- Level rail in a cabinet's divider. It supports the right end of one shelf and the left end of another.
- It fits between two posts, 16 mm square and 345 mm apart, flush with both faces.
- All positions are from the front post's inner face.
- Left shelf: it lies on two small plates, held up against the rail's underside by M6 bolts at 64 and 304 mm. The bolts can be turned only from below and reach 10 mm into the rail. Each plate carries 37.5 N, 18 mm to the left of the rail's centre line.
- Right shelf: two 6 mm pins enter the right face at 94 and 274 mm, 9 mm deep, with 20 N on each. At rest their axes lie 0.5 mm below the rail's mid-height.
- Outdoor use; 10,000 a year.

Both shelves meet at one rail, so it needs threads underneath and sockets at the side. I use 16 x 16 x 1 mm S235 tube, sawn square to 345 mm, drilled, welded in and powder coated.

Two 9.2 mm holes in the lower wall take M6 rivet nuts, because the wall is too thin for a thread. Two 7 mm holes at mid-height in the right wall take the pins. A 6 mm pin lying in a 7 mm hole sits 0.5 mm low, as asked, and drops in easily.

Rain can get in at the pin holes, but the nuts and bolts fill the holes underneath. Without a drain, water would stand 3.5 mm deep in the tube and rust it from inside, so the lower wall has two 4 mm drain holes, one 20 mm from each end.

The four loads add up to 115 N and bend the rail by about 3.9 N·m, or 15 MPa; at a nut hole it is about 21 MPa. The plates also twist it with 75 N x 18 mm = 1.35 N·m, which a closed tube takes at about 3 MPa.

The model, in CadQuery:

```python
"""Divider pin rail, drawn upside down: z points down, y to the right, and x to the rear from the middle of its length.

The front post's inner face is at x = -172.5.
"""

import cadquery as cq

BIG, SMALL = 20, 16  # the square tubes of the frames
WALL, CORNER = 1, 1.5  # their wall and outside corner radius
WICKER = 1.5  # thickness of the weave
DEPTH = 400
GAP = 2 * WICKER  # between two frames: the bolts draw weave against weave
INNER_D = DEPTH - BIG - GAP
NUT_HOLE = 9.2  # for a rivet nut: 9 once coated
BOLT_ROW, PIN_ROW = [-120, 120], [-90, 90]  # from the middle of the depth
INNER_ROW, INNER_PINS = ([y + (DEPTH - INNER_D) / 2 for y in row] for row in (BOLT_ROW, PIN_ROW))  # the same, on an inner panel
PIN_HOLE = 7
DRAIN = 4  # lets rain out of the tube


def tube(size, length):
    """Square tube along x."""
    bore = size - 2 * WALL
    outside = cq.Workplane("XY").box(length, size, size).edges("|X").fillet(CORNER)
    inside = cq.Workplane("XY").box(length, bore, bore).edges("|X").fillet(CORNER - WALL)
    return outside.cut(inside)


nut_holes = (
    cq.Workplane("XY")
    .pushPoints([(x, 0) for x in INNER_ROW])
    .circle(NUT_HOLE / 2)
    .extrude(SMALL / 2)
)
pin_holes = (
    cq.Workplane("XZ")
    .pushPoints([(x, 0) for x in INNER_PINS])
    .circle(PIN_HOLE / 2)
    .extrude(-SMALL / 2)  # towards +y
)

drain_holes = (
    cq.Workplane("XY")
    .pushPoints([(end * (INNER_D / 2 - SMALL - BIG), 0) for end in (-1, 1)])  # one near each end
    .circle(DRAIN / 2)
    .extrude(SMALL / 2)
)

result = tube(SMALL, INNER_D - 2 * SMALL).cut(nut_holes).cut(pin_holes).cut(drain_holes)
```
